A toothed belt runs along the side of a robot's forearm to its wrist and needs a cover against spatter. Distances are in mm, back from the wrist axis and out from the forearm's joint face.
- The joint face is a strip 108 high that ends 420 back and runs into a round head of radius 64 on the wrist axis.
- M5 threads: 52, 155, 280 and 410 back, each at ±47 from the centre line, and one 57.5 ahead of the axis.
- A gasket, 0.85 thick when squeezed, lies between.
- Pulleys turn on the wrist axis and 190 back (±2 for belt tension). Their end screws, 9.5 across, stand 21.75 out. The larger pulley is 48 across.
- Round the wrist axis, a still flange 96 across stands 1 out, and its screw heads 5 out within a 95 circle.
- Removed for belt service; 400 a year.

A long dome with a flat rim could be pressed, but 400 a year do not pay for the tool. I cast it in sand from A356, face the joint and drill it.

The dome stands 26 high with a 4 mm wall. With the gasket that leaves 22.85 over the joint face, only 1.1 above the turning end screws, and a cast ceiling is not that true. So two spots, 20 across, are milled 1 deeper. They leave 2.1 of air and 3 of metal, and they still cover the screw when the belt is tensioned. A bore 97 across and 5 deep clears the still heads round the wrist axis by 0.85.

The rim is 5.5 thick and follows the forearm's outline. Spot faces bring it to 4 under the nine screws, so the heads sit square on a rough casting. The upper edges of rim and dome are rounded, and the dome leans inward so the pattern draws.

The part in CadQuery (millimetres):

```python
"""Near cover. The wrist axis is at x = 750, and back is toward smaller x.

z = 0 is the cover's own joint face, which lies on the gasket, 0.85 out from the forearm's.
"""

import math
import cadquery as cq

CLEARANCE = 5.5  # ISO 273, medium, for M5
DRAFT = 1.5

FOREARM_LENGTH = 750
CHEEK_HALF = 54
CHEEK_RADIUS = 64
COVER_START, COVER_FLANGE, COVER_HEIGHT, COVER_WALL = 330, 5.5, 26, 4
COVER_GRIP = 4  # left under the screw heads
COVER_SCREWS = [*[(x, y) for x in (340, 470, 595, 698) for y in (-47, 47)], (FOREARM_LENGTH + CHEEK_RADIUS - 6.5, 0)]
BELT_CENTRES = 190  # belt 500 long
HUB_ROOM = 97  # round the still flange on the wrist axis and its screws
END_SCREW_RELIEFS = [(FOREARM_LENGTH - BELT_CENTRES, 0), (FOREARM_LENGTH, 0)]


def keyhole(plane, start, half, radius, corner):
    """The forearm's side view: a strip from x = start that flows into a round head on the wrist axis."""
    waist = 40
    angle = math.asin((half + waist) / (radius + waist))
    waist_x = FOREARM_LENGTH - (radius + waist) * math.cos(angle)
    head_x, head_y = FOREARM_LENGTH - radius * math.cos(angle), radius * math.sin(angle)
    return (
        plane.moveTo(start + corner, -half)
        .lineTo(waist_x, -half)
        .tangentArcPoint((head_x, -head_y), relative=False)
        .threePointArc((FOREARM_LENGTH + radius, 0), (head_x, head_y))
        .tangentArcPoint((waist_x, half), relative=False)
        .lineTo(start + corner, half)
        .tangentArcPoint((start, half - corner), relative=False)
        .lineTo(start, corner - half)
        .tangentArcPoint((start + corner, -half), relative=False)
        .close()
    )


def crown(wall):
    """The long dome of a belt cover, or with a wall the room under it."""
    base = keyhole(cq.Workplane("XY"), COVER_START + 2 + 2.5 * wall, 43 - wall, CHEEK_RADIUS - 10.5 - wall, 16 - wall)
    top = base.workplane(offset=COVER_HEIGHT - wall)
    dome = keyhole(top, COVER_START + 24 + wall / 2, 34 - 0.7 * wall, CHEEK_RADIUS - 19 - 0.7 * wall, 16 - wall).loft()
    return dome.faces(">Z").edges().fillet(9 - wall)


skin = (
    keyhole(cq.Workplane("XY"), COVER_START, CHEEK_HALF, CHEEK_RADIUS, 8)
    .extrude(COVER_FLANGE, taper=2 * DRAFT)
    .faces(">Z").edges().fillet(1.5)
    .union(crown(0))
)

# fillet along the seam between the dome and the flange
flange_top = skin.faces("|Z").faces(">Z[-2]").val()
skin = skin.newObject(flange_top.innerWires()[0].Edges()).fillet(2)

screw_holes = cq.Workplane("XY").pushPoints(COVER_SCREWS).circle(CLEARANCE / 2).extrude(COVER_GRIP)
spot_faces = cq.Workplane("XY", origin=(0, 0, COVER_GRIP)).pushPoints(COVER_SCREWS).circle(10 / 2).extrude(4)
end_screw_reliefs = (
    cq.Workplane("XY", origin=(0, 0, COVER_HEIGHT - COVER_WALL))
    .pushPoints(END_SCREW_RELIEFS)
    .circle(20 / 2)
    .extrude(1)
)
hub_relief = cq.Workplane("XY", origin=(FOREARM_LENGTH, 0, 0)).circle(HUB_ROOM / 2).extrude(5)

cover = (
    skin.cut(crown(COVER_WALL))
    .cut(screw_holes)
    .cut(spot_faces)
    .cut(end_screw_reliefs)
    .cut(hub_relief)
)

result = cover
```
